- This strip is part of the hot-face insulation of a tubular furnace heater. It also holds the ceramic spacers that carry the wire coil.
- Radii run from the heater's axis, lengths from its front face, and angles from the strip's middle.
- A spacer row stands at +30° and another at -30°, both in place before the strip is laid in from outside. Each row is 6 mm thick up to radius 118 mm, widens evenly to 13 mm at 126 mm and ends at 127 mm. It holds 68 spacers, each 10.85 mm long.
- Each end rests on a round nose of radius 108.2 mm, 10 mm long. The shoulders behind the noses are at 38 and 822 mm.
- Backing fibre lies outside radius 127.2 mm.
- The wire runs at 1,250 °C in air and may grow to radius 106.3 mm.
- At worst one row carries the 13 kg coil, half of it on this strip: 64 N inward.
- 1,500 are needed a year.

The strip must insulate beside wire at 1,250 °C and keep the spacers from falling inward. I chose ceramic fibre board of a 95% alumina grade, vacuum-formed to the curve, pre-fired and sawn to length.

- **Sides:** each follows its spacer row, with a sloping ledge 3.5 mm wide under the dovetail. The load on it is 64 / (3.5 × 738) = 0.025 MPa, low enough for fibre.
- **Laying in:** the strip widens steadily from about 103 mm inside to 116 mm outside. It therefore drops between the standing rows from outside, and the former needs no undercut.
- **Thickness:** 19 mm throughout, from radius 108.2 to 127.2 mm. The inner face runs straight onto the noses and stays 1.9 mm clear of the fully grown coil.
- **Length:** 784 mm fills the space between the shoulders, so the strip cannot shift lengthwise.

CAD program (FreeCAD, mm):

```python
"""Liner strip. Its sides carry the spacers' dovetails; its ends lie on the vestibules' noses."""

import FreeCAD as App
import Part
from FreeCAD import Vector

SHELL_R, LENGTH, SHEET = 150, 860, 0.8
ROWS = 6
SPACER_T = 6
TIP_R = 94
DOVETAIL_W = 13
DOVETAIL_R = (118, 126)
LINER_T = 19
BACKING_T = 10
BLANKET_T = 12
MIDDLE = LENGTH / 2
INSIDE_R = SHELL_R - SHEET
BLANKET_R = INSIDE_R - BLANKET_T
BACKING_R = BLANKET_R - BACKING_T
LINER_R = BACKING_R - LINER_T
LINER_RADII = (LINER_R, BACKING_R)
LINER_ARC = (-180 / ROWS, 180 / ROWS)
LINER_END_Y = 38

ORIGIN = Vector(0, 0, 0)
Y_AXIS = Vector(0, 1, 0)


def row_section():
    """A spacer row seen along the bore."""
    side = [(SPACER_T / 2, TIP_R), (SPACER_T / 2, DOVETAIL_R[0]), (DOVETAIL_W / 2, DOVETAIL_R[1]), (DOVETAIL_W / 2, BLANKET_R)]
    outline = side + [(-x, z) for x, z in reversed(side)]
    points = [Vector(x, 0, z) for x, z in outline]
    return Part.Face(Part.makePolygon(points + points[:1]))


def sector(radii, arc, length, middle=MIDDLE):
    start, end = middle - length / 2, middle + length / 2
    points = [
        Vector(0, start, radii[0]),
        Vector(0, end, radii[0]),
        Vector(0, end, radii[1]),
        Vector(0, start, radii[1]),
    ]
    profile = Part.Face(Part.makePolygon(points + points[:1]))
    profile.rotate(ORIGIN, Y_AXIS, arc[0])
    return profile.revolve(ORIGIN, Y_AXIS, arc[1] - arc[0])


strip = sector(LINER_RADII, LINER_ARC, LENGTH - 2 * LINER_END_Y)
row = row_section().extrude(Vector(0, LENGTH, 0))
for angle in LINER_ARC:
    strip = strip.cut(row.rotated(ORIGIN, Y_AXIS, angle))

result = strip
Part.show(result)
```
